Two optical units in a transceiver must be held against a bulkhead, and this part does it. It also supports a thermal pad under the laser. In mm: x from the cage stop, y from centre, z from the module's underside.

The units lie at y ±3.125, z 4.55. Each has a Ø4 flange with its rear face at x 6.45, then a Ø3 neck up to x 7.85. A fixed key in the housing, 2 wide at the centre, faces forward at x 7.65. It ends below at z 3.95 and leans 1 degree, so the gap widens downward.

The laser's underside is at z 1.95, x 9.9 to 17.3, y 0.575 to 5.675; the pad needs a gap of 0.75. The housing is 10.9 wide inside and a sheet cover closes it at z 0.12.

Fibre plugs push each unit rearward with about 5 N. Entry is from below, with no separate fastener. 100,000 a year.

The part has to fill a shaped space closely and stay stiff under 10 N from both plugs. I cast it in zinc, with nickel plating, parted at its flat underside so that all draft runs upward.

A yoke 1.1 thick stands behind both flanges. Two U-shaped saddles let it rise past the necks. Their sides start 3.05 apart at the axis and open 2 degrees each from there, to 3.14 at the top. Saddles that closed to 2.88 about 0.5 above the axis and reached only 2.93 at the top would jam on the Ø3 necks, and the die couldn't draw upward. Its rear leans with the key.

A plain yoke would either rattle or jam with casting tolerances. So a narrow pointed rib, 0.15 high, stands on the back at the centre. Its crest reaches x 7.70, 0.05 past the key's face, and the key crushes it as the clamp goes home. That presses the flanges forward and holds the clamp; the cover beneath keeps it from dropping.

The foot extends back to x 17.3 as a bed with its top at z 1.20, which gives the pad its 0.75. At 10.85 wide, the clamp is guided by the housing's walls.

The model, in CadQuery:

```python
"""Optics clamp."""

from math import radians, tan
import cadquery as cq

EDGE_R = 0.3
PLAY = 0.025
NECK_W = 10.9
ROOF_Z = 7.55
PAD_SEAT = 0.35
DRAFT = 1
CHANNEL_END = 5.25
PORT_PITCH = 6.25
AXIS_Z = 4.55
WALL_X = CHANNEL_END + 0.6  # the bulkhead's rear face, where the flanges seat
COVER_T = 0.12
NECK_D = 3
FLANGE_END = WALL_X + 0.6
CAN_X = 9.9
LASER_L = 7.4
LASER_H = 5.2
PAD_GAP = ROOF_Z + PAD_SEAT - AXIS_Z - LASER_H / 2
CLAMP_T, CLAMP_TOP, BED_Z, RIB_H, CRUSH = 1.1, AXIS_Z + 1.3, AXIS_Z - LASER_H / 2 - PAD_GAP, 0.15, 0.05
KEY_X = FLANGE_END + CLAMP_T + RIB_H - CRUSH
PORTS = (PORT_PITCH / 2, -PORT_PITCH / 2)  # transmit, receive


def leaning(x, z):
    """Where a drafted face that passes x at the optical axis lies at the height z."""
    return x + (AXIS_Z - z) * tan(radians(DRAFT))


half, back, crest = NECK_W / 2 - PLAY, FLANGE_END + CLAMP_T, KEY_X + CRUSH

# a bed for the pad under the laser, and a yoke that bears on both flanges
clamp = cq.Workplane("XY")
for end, top in ((CAN_X + LASER_L, BED_Z), (leaning(back, COVER_T), CLAMP_TOP)):
    start = WALL_X - 1
    outline = cq.Sketch().rect(end - start, 2 * half).vertices().fillet(EDGE_R)
    clamp = clamp.union(
        cq.Workplane("XY", origin=((start + end) / 2, 0, COVER_T))
        .placeSketch(outline)
        .extrude(top - COVER_T, taper=DRAFT)
    )
clamp = clamp.cut(
    cq.Workplane("XY").box(FLANGE_END, 2 * NECK_W, 3 * CLAMP_TOP, centered=(False, True, True))
)

port_r = NECK_D / 2 + PLAY
mouth = port_r + NECK_D * tan(radians(2))  # the sides open upward from the axis, for the necks and the die
for y in PORTS:
    # local x points up
    port = cq.Plane(origin=(FLANGE_END, y, AXIS_Z), xDir=(0, 0, 1), normal=(1, 0, 0))
    clamp = clamp.cut(cq.Workplane(port).circle(port_r).extrude(2 * CLAMP_T))
    clamp = clamp.cut(
        cq.Workplane(port)
        .polyline([(0, -port_r), (NECK_D, -mouth), (NECK_D, mouth), (0, port_r)])
        .close()
        .extrude(2 * CLAMP_T)
    )

# the key crushes this rib, which drives the flanges against the bulkhead
rib = (
    cq.Workplane("XZ")
    .polyline([
        (back - 0.5, BED_Z - 0.5),
        (leaning(crest, BED_Z - 0.5), BED_Z - 0.5),
        (leaning(crest, AXIS_Z + 0.6), AXIS_Z + 0.6),
        (leaning(back, CLAMP_TOP), CLAMP_TOP),
        (back - 0.5, CLAMP_TOP),
    ])
    .close()
    .extrude(RIB_H + PLAY, both=True, taper=45)
)

result = clamp.union(rib)
```
